In a CEE 7/3 outlet this live contact grips one round plug pin, 4.0 or 4.8 mm across and 19 mm long, and passes 16 A to a push-on 6.3 mm receptacle behind the housing. Measured along the pin's axis from the floor of the plug recess, the contact has the room from 3 mm to its seat at 29.5 mm; some plugs have insulating sleeves on the first 10 mm of their pins, and the housing's floor behind the seat is 1.8 thick, with a slot 6.6 x 3.5 for the tab, centred 4.6 mm to one side of the axis. At the seat the housing's pocket is 12.4 x 9.6; the 9.6 runs from 3.2 on one side of the axis to 6.4 on the tab's side. It must keep its grip over years of plugging indoors, and 40,000 are needed a year.

The contact is both spring and conductor, so it is stamped from 0.8 mm phosphor bronze and tinned.

Two jaws 6 wide rise from a 12 mm base and pinch the pin 13 mm under the recess's floor. That is 3 mm past the longest sleeve and 6 mm before the pin's end. At rest they stand about 2.2 apart, so even a 4.0 pin spreads each by 0.9. I estimate 9 N on that pin and 13 N on a 4.8 one, still to be tested. The tips flare to about 6 mm to lead the pin in.

A tab of 6.3 x 0.8 bends down from the base's side. It reaches 11 mm below the seat, so 9.2 stands out of the housing. Its 5 mm² carries 16 A at 3.2 A/mm².

The jaws lie along the strip's grain and bend at 1.6 inside. The tab's bend runs with the grain, where hard bronze cracks sooner, so it gets 2.4.

CAD program (FreeCAD, mm):

```python
"""Socket contact.

The origin lies on the pin's axis at the seat, 29.5 under the recess's floor, and z points toward the plug.
The SOCKET_ levels and CONTACT_SEAT are measured outward from the outer face of the wall that holds the outlet.
"""

import math

import FreeCAD as App
import Part
from FreeCAD import Vector

SOCKET_RIM = 7.5
SOCKET_DEPTH = 17.5
SOCKET_FLOOR = SOCKET_RIM - SOCKET_DEPTH
SOCKET_UNDERSIDE = SOCKET_FLOOR - 3
SPRING_BEND_R, TAB_BEND_R = 1.6, 2.4  # in the spring-hard bronze: across the grain, along it
TAB_W, TAB_T, TAB_CHAMFER = 6.3, 0.8, 0.9  # IEC 61210 tab 6.3 x 0.8
CONTACT_W, CONTACT_L, CONTACT_H, CONTACT_GAP = 6, 12, 26.5, 2.2
CONTACT_PINCH = 13  # under the recess's floor, past the 10 long sleeves of an EN 50075 plug
CONTACT_TAB_L, CONTACT_TAB_Y = 11, CONTACT_W / 2 + TAB_BEND_R + TAB_T / 2
CONTACT_SEAT = SOCKET_UNDERSIDE - CONTACT_H
CONTACT_JAW = [((CONTACT_L - TAB_T) / 2, TAB_T / 2), ((CONTACT_L - TAB_T) / 2, 5),
               ((CONTACT_GAP + TAB_T) / 2 - 0.1, SOCKET_FLOOR - CONTACT_PINCH - CONTACT_SEAT), (3.4, CONTACT_H - 0.3)]  # heel, knee, nose, tip


def both_halves(half):
    """A symmetric run of points, from its right half."""
    return [(-across, up) for across, up in reversed(half)] + half


def strip_section(points, normal, t, radius):
    """The edge of a bent strip t thick, whose middle runs through the points."""
    r = radius + t / 2
    runs = [(b - a).normalize() for a, b in zip(points, points[1:])]
    edges, starts, ends = [], [], []
    for side in (-t / 2, t / 2):
        start = last = points[0] + normal.cross(runs[0]) * side
        for corner, before, after in zip(points[1:-1], runs, runs[1:]):
            half_turn = before.getAngle(after) / 2
            setback = r * math.tan(half_turn)
            inward = (after - before).normalize()
            centre = corner + inward * (r / math.cos(half_turn))
            bend_start = corner - before * setback + normal.cross(before) * side
            bend_end = corner + after * setback + normal.cross(after) * side
            bend_middle = centre - inward * (bend_start - centre).Length
            edges.append(Part.LineSegment(last, bend_start).toShape())
            edges.append(Part.Arc(bend_start, bend_middle, bend_end).toShape())
            last = bend_end
        end = points[-1] + normal.cross(runs[-1]) * side
        edges.append(Part.LineSegment(last, end).toShape())
        starts.append(start)
        ends.append(end)
    edges.append(Part.LineSegment(*starts).toShape())
    edges.append(Part.LineSegment(*ends).toShape())
    return Part.Face(Part.Wire(Part.sortEdges(edges)[0]))


t = TAB_T
jaw_points = [Vector(x, -CONTACT_W / 2, z) for x, z in both_halves(CONTACT_JAW)]
jaw = strip_section(jaw_points, Vector(0, 1, 0), t, SPRING_BEND_R).extrude(Vector(0, CONTACT_W, 0))

tab_points = [Vector(-TAB_W / 2, y, z) for y, z in [(0, t / 2), (CONTACT_TAB_Y, t / 2), (CONTACT_TAB_Y, -CONTACT_TAB_L)]]
tab = strip_section(tab_points, Vector(1, 0, 0), t, TAB_BEND_R).extrude(Vector(TAB_W, 0, 0))

contact = jaw.fuse(tab).removeSplitter()
tab_corners = [e for e in contact.Edges
               if abs(e.CenterOfMass.z + CONTACT_TAB_L) < 0.01 and abs(e.CenterOfMass.x) > TAB_W / 2 - 0.01]
contact = contact.makeChamfer(TAB_CHAMFER, tab_corners)

result = contact
Part.show(result)
```
